A rotary table for foam carving stands on an upright steel tube of 273 × 8 mm, and this part closes the tube's top and carries the table's reducer. The reducer has a 380 mm flange, a 120 mm spigot reaching 6 mm down, and eight M12 screws on a 345 mm circle that come from above and reach 15 mm below its seat; the seat must be flat and square to the tube once the stand is finished. A hundred tables are built a year, and someone sitting on the rim tilts the joint with 550 N m.

The screws lie 36 mm outside the tube wall, so a plate has to reach out to them. A 400 mm disc of S235 does this, supports the whole 380 mm flange and welds directly to the tube. Laser cutting makes outline and centre hole without tooling.

Strength hardly matters. Under 550 N m the most loaded screw pulls 4 × 550 / (8 × 0.345) = 800 N, and the disc sees only a few MPa. Thread length and flatness set the thickness. The disc starts as 20 mm plate and is faced to 19.5 mm after welding, which removes the weld's distortion. That leaves more than the 15 mm of thread the screws use.

The M12 threads are also cut after welding. For facing and tapping, the stand is clamped to the mill by the foot plate under its tube, so that nothing stands on the seat. Four 6.6 mm holes inside the tube's circle take screws that hold the bare disc on the mill before welding, while its lower edge is broken. The centre hole is 120.4 mm, an easy fit for the spigot.

The model, in build123d:

```python
"""Stand head."""

import math
from typing import NamedTuple
from build123d import *

PEDESTAL_H = 600
PITCH = {3: 0.5, 4: 0.7, 5: 0.8, 6: 1, 8: 1.25, 10: 1.5, 12: 1.75, 16: 2}
CLEARANCE = {3: 3.4, 4: 4.5, 5: 5.5, 6: 6.6, 8: 9, 10: 11, 12: 13.5, 16: 17.5}
COUNTERBORE = {4: 8, 5: 10, 6: 11, 8: 15, 10: 18, 12: 20, 16: 30}
DRILL_POINT = 140
O = (0, 0)


def polar(r, angle, centre=O):
    return centre[0] + r * math.cos(math.radians(angle)), centre[1] + r * math.sin(math.radians(angle))


def circle_of(pcd, count, start=0, centre=O):
    return [polar(pcd / 2, start + 360 * k / count, centre) for k in range(count)]


def corners(u, v, centre=O):
    return [(centre[0] + a * u, centre[1] + b * v) for a, b in ((1, 1), (-1, 1), (-1, -1), (1, -1))]


def normal(side):
    return Vector(*(int(side[0] + "1") * (side[1] == axis) for axis in "XYZ"))


def plane(side, level, spot=O):
    """The plane that looks toward side ("+X" ... "-Z"), at level on that axis; spot gives the other two coordinates in their order."""
    origin = list(spot)
    origin.insert("XYZ".index(side[1]), level)
    return Plane(tuple(origin), x_dir=(0, 1, 0) if side[1] == "X" else (1, 0, 0), z_dir=normal(side))


def lathed(outline):
    """A solid of revolution about z, from (radius, z) corners; a third number rounds that corner."""
    with BuildPart() as solid:
        with BuildSketch(Plane.XZ) as half:
            Polygon(*[p[:2] for p in outline], align=None)
            for r, z, radius in [p for p in outline if len(p) == 3]:
                fillet(half.vertices().sort_by_distance((r, z, 0))[0], radius)
        revolve(axis=Axis.Z)
    return solid.part


class Holes(NamedTuple):
    """Drilled holes. thread: (size, pitch, depth); sink: a counterbore (diameter, depth); cone: a countersink's diameter."""
    side: str
    level: float
    spots: list
    d: float
    depth: float
    thread: tuple = ()
    sink: tuple = ()
    cone: float = 0
    reamed: bool = False
    through: bool = False

    def cut(self):
        r = self.d / 2
        top = self.thread[0] / 2 if self.thread else r
        wall = [(top, 0)]
        if self.sink:
            wall = [(self.sink[0] / 2, 0), (self.sink[0] / 2, -self.sink[1]), (top, -self.sink[1])]
        if self.cone:
            wall = [(self.cone / 2, 0), (top, top - self.cone / 2)]
        if self.thread and self.thread[2] < self.depth:
            wall += [(top, -self.thread[2]), (r, -self.thread[2])]
        point = 0 if self.through else r / math.tan(math.radians(DRILL_POINT / 2))
        wall += [(wall[-1][0], -self.depth), (0, -self.depth - point)]
        with Locations(*[plane(self.side, self.level, spot) for spot in self.spots]):
            add(lathed([(0, 0), *wall]), mode=Mode.SUBTRACT)


def tapped_through(side, level, spots, size, depth, pitch=0, threaded=0):
    pitch = pitch or PITCH[size]
    return Holes(side, level, spots, round(size - pitch + 0.01, 1), depth, (size, pitch, threaded or depth), through=True)


def clearance(side, level, spots, size, depth, sink=0):
    return Holes(side, level, spots, CLEARANCE[size], depth, sink=(COUNTERBORE[size], sink) if sink else (), through=True)


def machine(*features):
    for feature in features:
        feature.cut()


class Reducer(NamedTuple):
    """A reducer unit with its own output bearing: the flange seats on z = 0, the output looks up."""
    name: str
    ratio: float
    flange: tuple  # diameter, thickness
    bolts: tuple  # circle, count, size
    spigot: tuple  # diameter, depth
    body: tuple  # diameter, height
    output: tuple  # diameter, height
    output_bolts: tuple  # circle, count, size, thread depth
    bore: float  # in the output, for the input
    seal: tuple  # outside diameter, width
    kg: tuple  # case, output, input
    grease: float = 0  # the grease passes through the gearing at this radius

    def holes(self, centre=O):
        return circle_of(*self.bolts[:2], 180 / self.bolts[1], centre)

    def output_holes(self, centre=O):
        return circle_of(*self.output_bolts[:2], 180 / self.output_bolts[1], centre)


J7 = Reducer("right-angle cycloidal reducer for turntables, 380 flange, 150 to 1, 1000 N m, tilt 4000 N m", 150, (380, 20), (345, 8, 12), (120, 6), (300, 150), (240, 164), (200, 12, 10, 22), 0, (270, 12), (38, 22, 1.2))
PEDESTAL = (500, 556)
PEDESTAL_WALL, PEDESTAL_BEND, PEDESTAL_TOP = 8, 16, 24.5  # of the robot's pedestal, not of this part
FLOOR_T = 15
STAND_HEAD = (400, 19.5)


def make_pedestal_wall():
    """Half the wall of the robot's pedestal; the stand head does not use it."""
    with BuildPart() as wall:
        with BuildSketch():
            RectangleRounded(*PEDESTAL, PEDESTAL_BEND + PEDESTAL_WALL)
            RectangleRounded(PEDESTAL[0] - 2 * PEDESTAL_WALL, PEDESTAL[1] - 2 * PEDESTAL_WALL, PEDESTAL_BEND, mode=Mode.SUBTRACT)
            Rectangle(*PEDESTAL, align=(Align.CENTER, Align.MAX), mode=Mode.INTERSECT)
        extrude(amount=PEDESTAL_H - PEDESTAL_TOP - FLOOR_T)
    return wall.part


STAND_HEAD_HOLES = [clearance("+Z", STAND_HEAD[1], corners(60, 90), 6, STAND_HEAD[1]),  # hold the bare disc on the mill, before welding
                    tapped_through("+Z", STAND_HEAD[1], J7.holes(), 12, STAND_HEAD[1])]
wall = make_pedestal_wall()

with BuildPart() as plate:
    with BuildSketch():
        Circle(STAND_HEAD[0] / 2)
        Circle(J7.spigot[0] / 2 + 0.2, mode=Mode.SUBTRACT)
    extrude(amount=STAND_HEAD[1])
    machine(*STAND_HEAD_HOLES)

result = plate.part
```
